- Covers the open middle of a robot's track loop from outside, to keep branches, rubble and fingers out of the running gear.
- Datum: axis of the rear fixing; x forward, z up.
- It stands on two 22 mm spacers with M8 screws, at (0, 0) and (115, 37).
- Moving neighbours in the same plane or just behind it:
  - track's upper run, its inner face 75 mm above the datum and rising 1 in 10 forward
  - top rollers of 68 mm diameter at (-153, 25) and (285, 69)
  - bogie hubs of 76 mm at (-88, -42) and (213, -29)
  - road wheels of 72 mm, at their highest at (-3, -64) and (140, -78)
  - tensioner's guide rod of 12 mm, which slides back and up at 26°: its end is at (258, 29), at (243, 36) in full recoil and at (236, 39) when the track is changed
- Knocks from kerbs and door frames, mud, rain.
- 80 a year.

The free space between the upper run, rollers, hubs, wheels and guide rod gives the outline, so the guard is a flat plate with an irregular edge. Laser cutting costs nothing extra for that. I take 4 mm 5052 sheet, coated, because it dents rather than cracks.

The top edge stays about 13 mm or more below the track. The bottom edge steps up over both bogie hubs and dips between them, where it clears the rear bogie's wheel by over 6 mm at the top of its swing. The front end clears the guide rod by over 9 mm in full recoil and by over 2 mm when the track is changed. The corners are rounded to R10 so that they don't catch.

Two 9 mm holes take the M8 screws. Seven slanted slots, 7 mm wide and 34 mm long, are cut in the same pass; they are too narrow for a finger. The long edges are broken by 0.3 mm on both faces, since people handle the plate when they clean the track.

The guard doesn't keep all fingers and rubble out: 13 mm and more stay open below the track, and over 70 mm between the road wheels under the bottom edge. A flat plate can't close these gaps, because track and wheels move there. So it carries a 50 mm warning sign against crushed hands, ISO 7010-W024, midway between the two screws, and the robot's isolator must be off before anyone reaches in. The sign is a weatherproof sticker. It goes on the outer face once the guard is screwed on, because the same plate serves both sides of the robot and shows a different face on each.

The part in build123d (millimetres):

```python
"""Side guard. x forward, y up; the brief's datum, the rear fixing, is at (-45, 128). The 0.3 mm edge break is not drawn,
nor is the warning sign, a 50 mm sticker on the outer face, centred on (12.5, 146.5)."""

from build123d import *

CLEAR = {3: 3.4, 4: 4.5, 5: 5.5, 6: 6.6, 8: 9, 10: 10.5}
GUARD_T = 4
GUARD_BOLTS = [(-45, 128), (70, 165)]
LOUVRES = [(108 + 20 * k, 175) for k in range(4)] + [(-132 + 18 * k, 155) for k in range(3)]
CUT, ORIGIN = Mode.SUBTRACT, [(0, 0)]
FROM_FOOT = (Align.CENTER, Align.CENTER, Align.MIN)


def boss(d, z0, z1, points=ORIGIN, plane=Plane.XY, mode=Mode.ADD):
    with Locations(*[plane.location * Pos(x, y, min(z0, z1)) for x, y in points]):
        Cylinder(d / 2, abs(z1 - z0), align=FROM_FOOT, mode=mode)


def holes(d, z0, z1, points=ORIGIN, plane=Plane.XY):
    boss(d, z0, z1, points, plane, CUT)


def slots(width, centres, angle, z0, z1, points, plane=Plane.XY):
    with BuildSketch(plane.offset(z0)) as plan:
        with Locations(*points):
            SlotCenterToCenter(centres, width, rotation=angle)
    extrude(plan.sketch, z1 - z0, mode=CUT)


def prism(sketch, z0, z1, mode=Mode.ADD, plane=Plane.XY):
    extrude(plane.offset(z0) * sketch, z1 - z0, dir=plane.z_dir, mode=mode)


def outline(points, r=0):
    if sum(a[0] * b[1] - b[0] * a[1] for a, b in zip(points, points[1:] + points[:1])) < 0:
        points = points[::-1]
    with BuildSketch() as plan:
        Polygon(*points, align=None)
        if r:
            fillet(plan.vertices(), r)
    return plan.sketch


with BuildPart() as guard:
    prism(outline([(-156, 133), (-96, 133), (-82, 106), (38, 110), (75, 138), (186, 153), (186, 202), (62, 200), (-146, 177)], 10), 0, GUARD_T)
    holes(CLEAR[8], 0, GUARD_T, GUARD_BOLTS)
    slots(7, 27, 62, 0, GUARD_T, LOUVRES)

result = guard.part
```
